A robot joint's gear drives the next link through this part. The seam must open from outside, through a slit beside the part that two sealing rings cover in service, with no access from within. Datum: the face that lies on the next link, z = 0.

- Next link: pilot bore 113 mm, 7.5 mm deep. Ten M4 hexagon screws, 7 mm across flats with 8 mm washers, already stand in it on a 100 mm circle, 30° apart, with none at 0° and 180°. A 3 mm pin at 0° on that circle stands 2.5 mm proud.
- Gear ring: outside diameter 85 mm, sixteen M4 threads on a 77 mm circle, its face at z = 8.
- Wire tube: 15 mm seat on the axis.
- Grease goes in from the rim at 180°, z = 2.3, through a 3.4 mm hole in the next link's rim, and comes out toward the gear at radius 30.
- Torque up to 265 Nm either way; splash-proof at the pilot.
- Quantity: 6,000 a year.

The screws can be turned through the slit but not put in through it, so they stay in the next link and the flange passes over them. Ten 8.5 mm keyholes clear the heads. A 7° twist then brings 4.5 mm slots under the washers, and a groove 3 mm deep guides the pin.

At 3.7 kN per screw, friction holds 10 x 3.7 x 0.15 x 50 = 278 Nm, above the 265 Nm asked. On the gear's side, sixteen M4 hold 16 x 3.7 x 0.15 x 38.5 = 342 Nm. Their heads are sunk 4.3 mm from the link's side.

It is a round piece with close pilots, so I turn it from 6061-T6 and mill the slots. The rim is 112.94 mm, with a groove for a 1 mm O-ring. A lip 2 mm high centres the gear ring.

The grease way is a cross hole from the rim that meets a 4 mm well at radius 30. Its mouth is threaded M3, so the screw that shuts it also locks the twist.

The part in FreeCAD (millimetres):

```python
"""Large output flange."""

import math
import FreeCAD as App
import Part
from FreeCAD import Vector

CLEARANCE = {2.5: 2.7, 3: 3.4, 4: 4.5, 5: 5.5, 6: 6.6, 8: 8.5, 10: 10.5}
LEAD = 0.3  # lead-in chamfers
PLAY = 0.06
SEAM_ANGLES = [side * a for side in (1, -1) for a in range(30, 180, 30)]  # five screws on each side of the guide pin
GUIDE_GROOVE_W, GUIDE_GROOVE_DEPTH = 3.3, 3
O_GROOVE_Z = 4.25
O_GROOVE_W = 1.3
O_GROOVE_DEPTH = 0.8
GREASE_Z, GREASE_D, GREASE_THREAD, GREASE_WELL_D = 2.3, 2.5, 6, 4  # its screw goes through the port's rim into the flange, and so also locks the seam's twist
PILOT_H, PILOT_W = 2, 2  # lip that centres the flange on the rigid ring

# The flange is drawn from its face on the next link, z = 0.
neck_d = 113
screw = 4
seam_r = 50
keyhole_d = 8.5
twist = 7
flange_t = 8
spline_d = 62
rigid_d = 85
flange_screws = 16
flange_screw_r = 38.5
tube_seat = 15


def polar(r, angle):
    return r * math.cos(math.radians(angle)), r * math.sin(math.radians(angle))


def bolt_circle(r, count):
    """Evenly spaced places that straddle the x axis."""
    return [polar(r, (k + 0.5) * 360 / count) for k in range(count)]


def half_section(points):
    """The (radius, z) outline of a round piece."""
    corners = [Vector(r, 0, z) for r, z in points]
    return Part.Face(Part.makePolygon(corners + corners[:1]))


def drilled_hole(d, depth, place):
    """Blind hole that ends in the drill's point."""
    tip = 0.3 * d
    hole = Part.makeCylinder(d / 2, depth, Vector(0, 0, -depth))
    hole = hole.fuse(Part.makeCone(0, d / 2, tip, Vector(0, 0, -depth - tip)))
    return hole.transformed(place.toMatrix())


def grease_place(d):
    """On a seam's outside of that diameter, opposite the guide pin."""
    return App.Placement(Vector(-d / 2, 0, GREASE_Z), App.Rotation(Vector(0, 1, 0), -90))


def track(angle, width, end_d, depth):
    """The slot along which a screw or pin moves as the seam is twisted home; end_d is the diameter of its far end."""
    length = 2 * seam_r * math.sin(math.radians(twist / 2))
    w, r = width / 2, end_d / 2
    x = length - math.sqrt(r**2 - w**2)
    outline = Part.Wire([
        Part.Arc(Vector(0, w, 0), Vector(-w, 0, 0), Vector(0, -w, 0)).toShape(),
        Part.LineSegment(Vector(0, -w, 0), Vector(x, -w, 0)).toShape(),
        Part.Arc(Vector(x, -w, 0), Vector(length + r, 0, 0), Vector(x, w, 0)).toShape(),
        Part.LineSegment(Vector(x, w, 0), Vector(0, w, 0)).toShape(),
    ])
    place = App.Placement(Vector(*polar(seam_r, angle), 0), App.Rotation(Vector(0, 0, 1), angle + twist / 2 + 90))
    return Part.Face(outline).extrude(Vector(0, 0, depth)).transformed(place.toMatrix())


def keyholes():
    return [track(angle, CLEARANCE[screw], keyhole_d, flange_t) for angle in SEAM_ANGLES]


def guide_groove():
    return track(0, GUIDE_GROOVE_W, GUIDE_GROOVE_W, GUIDE_GROOVE_DEPTH)


def flange_rim():
    """From a flange's face along its pilot, over the O-ring groove."""
    r, floor = (neck_d - PLAY) / 2, neck_d / 2 - O_GROOVE_DEPTH
    return [(r - LEAD, 0), (r, LEAD), (r, O_GROOVE_Z), (floor, O_GROOVE_Z), (floor, O_GROOVE_Z + O_GROOVE_W), (r, O_GROOVE_Z + O_GROOVE_W)]


def flange_back():
    """From the rim over the pilot lip to the rigid ring's seat."""
    t, r = flange_t, rigid_d / 2 + 0.02
    return [((neck_d - PLAY) / 2, t), (r + PILOT_W, t), (r + PILOT_W, t + PILOT_H), (r + LEAD, t + PILOT_H), (r, t + PILOT_H - LEAD), (r, t)]


grease_r = spline_d / 2 - 1
grease_depth = neck_d / 2 - grease_r - 1.5

seat = tube_seat / 2
outline = half_section([(seat, 0), *flange_rim(), *flange_back(), (seat, flange_t)])
piece = outline.revolve(Vector(0, 0, 0), Vector(0, 0, 1), 360)
piece = piece.cut(keyholes())
piece = piece.cut(guide_groove())

for x, y in bolt_circle(flange_screw_r, flange_screws):
    piece = piece.cut(Part.makeCylinder(CLEARANCE[screw] / 2, flange_t, Vector(x, y, 0)))
    piece = piece.cut(Part.makeCylinder(0.75 * (screw + 1), screw + 0.3, Vector(x, y, 0)))

place = grease_place(neck_d)
thread = Part.makeCylinder(1.5, GREASE_THREAD, Vector(0, 0, -GREASE_THREAD))
piece = piece.cut(thread.transformed(place.toMatrix()))
piece = piece.cut(drilled_hole(GREASE_D, grease_depth, place))
well_place = App.Placement(Vector(-grease_r, 0, flange_t), App.Rotation())
piece = piece.cut(drilled_hole(GREASE_WELL_D, flange_t - GREASE_Z, well_place))

result = piece
Part.show(result)
```
